On the right of a sprayer's cloth hood, the middle and side panels meet in a fore-and-aft seam, and this part covers and joins them. Seen from the seam, a lift-off door ends 87 mm to the left and another begins 67 mm to the right. Measured level from the rear hem, the roof climbs at 55 degrees to 413 mm, then at 23 degrees to 1,626 mm, and runs flat to 2,435 mm. From 915 to 2,340 mm a steel deck stands in place of the middle panel, its side on the seam line. The cover meets sun, rain, herbicide and wind. Ten are needed each year.

The doors leave 154 mm, so the band is 150 mm wide: 85 mm to the left of the seam and 65 to the right, with about 2 mm free at each door. Both sides have ample width for stitching.

Where the deck begins there is nothing to sew to on the left. The band is cut back there, just behind the deck, to a 64 mm strip that borders the side panel as far as the deck's front.

It is 1 mm coated polyester, which sews to the panels and sheds water. It is cut flat in one length of about 2.75 m and creased over a warm form at the two changes of slope, so that it lies on the panels without pulling at the stitches. A joint at each crease would add needle holes where water runs.

The model, in build123d:

```python
"""Right narrow band. x is forward, y to the left and z up from the ground; the rear hem lies at x = -2545, z = 205, and the seam at y = -760."""

import math
from build123d import *

HEM, HEM_SLOPE, BREAK_Z, REAR_SLOPE, ROOF_Z, BROW_X, FRONT_SLOPE = (-2545, 205), 55, 795, 23, 1310, -110, 25
BREAK = (HEM[0] + (BREAK_Z - HEM[1]) / math.tan(math.radians(HEM_SLOPE)), BREAK_Z)
RIDGE = (BREAK[0] + (ROOF_Z - BREAK_Z) / math.tan(math.radians(REAR_SLOPE)), ROOF_Z)
WING_FRONT_X = 905
CLOTH = 1
CLOTH_R = 20
DECK_HALF = 760
NARROW_BAND = (675, 825)
DECK_REAR = -1630
DECK_FRONT = -205
LEFT = (0, 1, 0)
CUT = Mode.SUBTRACT


def facing(at, way, across=None):
    return Plane(at, x_dir=across, z_dir=way).location


def blend(before, corner, after, radius):
    """Start, middle and end of the arc that rounds a corner."""
    u, v = (before - corner).normalized(), (after - corner).normalized()
    half = math.radians(u.get_angle(v)) / 2
    reach = radius / math.tan(half)
    return corner + u * reach, corner + (u + v).normalized() * (radius / math.sin(half) - radius), corner + v * reach


def rounded(corners, closed=False):
    """A line through corners (u, v) or (u, v, radius)."""
    points = [Vector(*c[:2]) for c in corners]
    turns = [blend(points[k - 1], p, points[(k + 1) % len(points)], c[2]) if len(c) > 2 else (p, None, p) for k, (p, c) in enumerate(zip(points, corners))]
    edges = []
    for (start, middle, end), following in zip(turns, turns[1:] + turns[:closed]):
        if middle is not None:
            edges.append(Edge.make_three_point_arc(start, middle, end))
        if (following[0] - end).length > 1e-6:
            edges.append(Edge.make_line(end, following[0]))
    return Wire(edges)


def outline(*corners):
    return Face(rounded(corners, closed=True))


def shifted(points, distance):
    """The same line, moved to its left."""
    line = [Vector(*p[:2]) for p in points]
    normals = [Vector(0, 0, 1).cross(b - a).normalized() for a, b in zip(line, line[1:])]
    moved = [p + (m + n) * (distance / (1 + m.dot(n))) for p, m, n in zip(line, normals[:1] + normals, normals + normals[-1:])]
    return [(p.X, p.Y) for p in moved]


def folded(points, thickness, radius):
    """The section of a sheet that lies to the left of a line; a corner may give its own inside radius."""
    left, near, far = shifted(points, thickness), [], []
    for a, b, c, q in zip(points, points[1:], points[2:], left[1:]):
        inside = b[2] if len(b) > 2 else radius
        turns_left = (b[0] - a[0]) * (c[1] - b[1]) > (b[1] - a[1]) * (c[0] - b[0])
        near.append((*b[:2], inside + thickness * turns_left))
        far.append((*q, inside + thickness * (not turns_left)))
    return outline(points[0], *near, points[-1], left[-1], *far[::-1], left[0])


def roof_line(front_x):
    return [HEM, BREAK, RIDGE, (BROW_X, ROOF_Z), (front_x, ROOF_Z - (front_x - BROW_X) * math.tan(math.radians(FRONT_SLOPE)))]


def on_roof(facet, distance, front_x=WING_FRONT_X):
    """A place under the cloth, with z outward; a negative distance counts from the facet's front edge."""
    a, b = (Vector(x, 0, z) for x, z in roof_line(front_x)[facet:facet + 2])
    way = (b - a).normalized()
    return facing((b if distance < 0 else a) + way * distance, way.cross(Vector(LEFT)), way)


def cover_section(line, layer=0):
    return folded(shifted(line, layer * CLOTH), CLOTH, CLOTH_R + layer * CLOTH)


def across(section, y0, y1, mode=Mode.ADD):
    """Extrudes a section in x and z from y0 to y1."""
    extrude(Pos(0, y0, 0) * (Plane.XZ * section), y1 - y0, dir=LEFT, mode=mode)


side = -1

with BuildPart() as band:
    across(cover_section([HEM, BREAK, RIDGE, (DECK_FRONT, ROOF_Z)], 1), *NARROW_BAND)
    with Locations(on_roof(1, (DECK_REAR - 6 - BREAK[0]) / math.cos(math.radians(REAR_SLOPE)))):
        Box(2000, DECK_HALF + 1, 1400, align=(Align.MIN, Align.MIN, Align.CENTER), mode=CUT)  # beside the deck
    if side < 0:
        mirror(about=Plane.XZ, mode=Mode.REPLACE)

result = band.part
```
